- The top of the fork that carries a drone's turning camera ball. It joins a vertical shaft to two hanging arms.
- Datum: the shaft's axis.
- Above: the shaft's flange, 44 mm in diameter, with four M3 threads on a 36 mm circle at 45° to the arms' line, and an 18 mm spigot that reaches 2.4 mm down.
- Below: two arms with flat tops 8 mm thick and 24 mm wide, centred 51 mm either side of the axis. Each has two M3 threads 14 mm apart.
- The ball's top is 2.5 mm below the arms' top faces.
- Room: it turns inside a 140 mm well.
- Load: 1.2 kg at 3 g, or 35 N, shared by the arms. It should be stiff but light.
- 60 a year.

Everything that meets this piece is flat, so a flat disc does the job: 6061-T6, 3.42 mm thick, laser-cut, deburred and anodised. Its 132 mm diameter leaves 4 mm all round in the well.

Each arm hangs 17.7 N on it. Where the disc is narrowest between flange and arm, about 32 mm wide, that gives under 6 MPa, so the thickness is there for stiffness.

Six 30 mm holes on an 88 mm circle save about 39 g. They are left out on the arms' line, where the bending runs, and a 7 mm rim stays closed outside them.

An 18.2 mm centre hole takes the shaft's spigot and keeps the fork concentric. Plain 3.4 mm holes pass all eight screws.

CAD program (FreeCAD, mm):

```python
"""Yoke disc."""

import math
import FreeCAD as App
import Part
from FreeCAD import Vector

SIDES = (1, -1)  # port, starboard
CLEAR = {2.2: 2.6, 2.5: 2.9, 3: 3.4, 4: 4.5, 5: 5.5}  # clearance holes, ISO 273 medium
ARM_X = 47
ARM_STEPS = (4, 8, 13)
ARM_SCREW_Y = 7
YOKE_DISC = (132, 3.42)
PAN_PILOT = 18
PAN_PCD = 36


def circle_of(d, count, start=45):
    return [(d / 2 * math.cos(a), d / 2 * math.sin(a)) for k in range(count) for a in [math.radians(start + 360 * k / count)]]


def corners(width, depth, x=0, y=0):
    return [(x + i * width / 2, y + j * depth / 2) for i in SIDES for j in SIDES]


ARM_SCREWS = corners(2 * ARM_X + ARM_STEPS[1], 2 * ARM_SCREW_Y)

disc = Part.makeCylinder(YOKE_DISC[0] / 2, YOKE_DISC[1])
holes = [Part.makeCylinder(PAN_PILOT / 2 + 0.1, YOKE_DISC[1] + 2, Vector(0, 0, -1))]
for x, y in ARM_SCREWS + circle_of(PAN_PCD, 4):
    holes.append(Part.makeCylinder(CLEAR[3] / 2, YOKE_DISC[1] + 2, Vector(x, y, -1)))
for x, y in circle_of(88, 8, 0)[1:4] + circle_of(88, 8, 0)[5:]:
    holes.append(Part.makeCylinder(15, YOKE_DISC[1] + 2, Vector(x, y, -1)))

result = disc.cut(holes)
Part.show(result)
```
